A camera yoke on a drone rolls about this shaft, which is fixed in the yoke and runs in two 6 x 13 x 5 mm ball bearings of the part above. Measured aft from the inner face of the yoke's front plate, the bearings lie at 2 to 7 and 29 to 34 mm, a loose spacer at 34 to 36, and the 2 mm rear plate at 36 to 38 with a reamed 6 mm hole; the front plate has a 4.5 mm hole. Each bearing carries up to 110 N, the yoke turns 30° each way outdoors, and 40 shafts are made a year.

The rear plate's reamed hole locates the shaft, so one ground diameter of 5.99 mm runs through both bearings and into that hole. It slides into each without a press.

In front, a collar 8 mm across stands between the plate and the first bearing and touches only its inner ring. It is 1.85 mm long in a 2 mm gap, which leaves the yoke 0.15 mm of end play and never squeezes the bearings.

The shaft is 38 mm long and ends flush with the rear plate. Both ends are tapped M4, 10 mm deep, for screws that hold the plates. The threads leave a wall of 1 mm at the bearings: 110 N acting 4.5 mm from the plate gives 0.5 N·m on 17 mm³, about 30 MPa.

Stainless steel 303 turns cleanly and needs no coating that would spoil the fit.

The model, in build123d:

```python
"""Roll shaft."""

from build123d import *

PITCH = {2: 0.4, 2.5: 0.45, 3: 0.5, 4: 0.7}  # ISO 261 coarse threads
RUN_OUT = 2  # pilot hole beyond a blind thread
PLATE = 2
BEARING_BORE = 6
JOURNAL_D = BEARING_BORE - 0.01
YOKE_GAP = 36
RING_FRONT = -16
ROLL_THREAD = 10
BELOW = (Align.CENTER, Align.CENTER, Align.MAX)
DOWN = (0, 0, -1)


def facing(point, way):
    """The place at a point whose +z looks that way."""
    return Plane(origin=point, z_dir=way).location


def outline(corners):
    """A polygon through corners (x, y, radius)."""
    with BuildSketch() as sketch:
        with BuildLine():
            Polyline([c[:2] for c in corners], close=True)
        make_face()
        for x, y, r in corners:
            if r:
                fillet(sketch.vertices().sort_by_distance((x, y, 0))[0], r)
    face = sketch.sketch.face()
    return face if face.normal_at().Z > 0 else -face


def drill(places, d, depth):
    """Holes into the open part, each against its place's +z."""
    with Locations(*places):
        Cylinder(d / 2, depth, align=BELOW, mode=Mode.SUBTRACT)


def tap(places, size, depth):
    """Blind threads in the open part."""
    drill(places, size, depth)
    drill(places, size - PITCH[size], depth + RUN_OUT)


def lathe(profile):
    """Adds a body of revolution about z to the open part, from corners (r, z)."""
    revolve(Plane.XZ * outline([(r, z, 0) for r, z in profile]), Axis.Z)


COLLAR_D, ROLL_END_PLAY, ROLL_SHAFT_L = 8, 0.15, YOKE_GAP + PLATE


def roll_shaft_profile():
    collar, r = RING_FRONT + YOKE_GAP / 2 - ROLL_END_PLAY, JOURNAL_D / 2
    return [(COLLAR_D / 2, 0), (COLLAR_D / 2, collar), (r, collar), (r, ROLL_SHAFT_L - 0.3), (r - 0.3, ROLL_SHAFT_L)]


with BuildPart() as part:
    lathe([(0, 0), *roll_shaft_profile(), (0, ROLL_SHAFT_L)])
    tap([Pos(0, 0, ROLL_SHAFT_L), facing((0, 0, 0), DOWN)], 4, ROLL_THREAD)

result = part.part
```
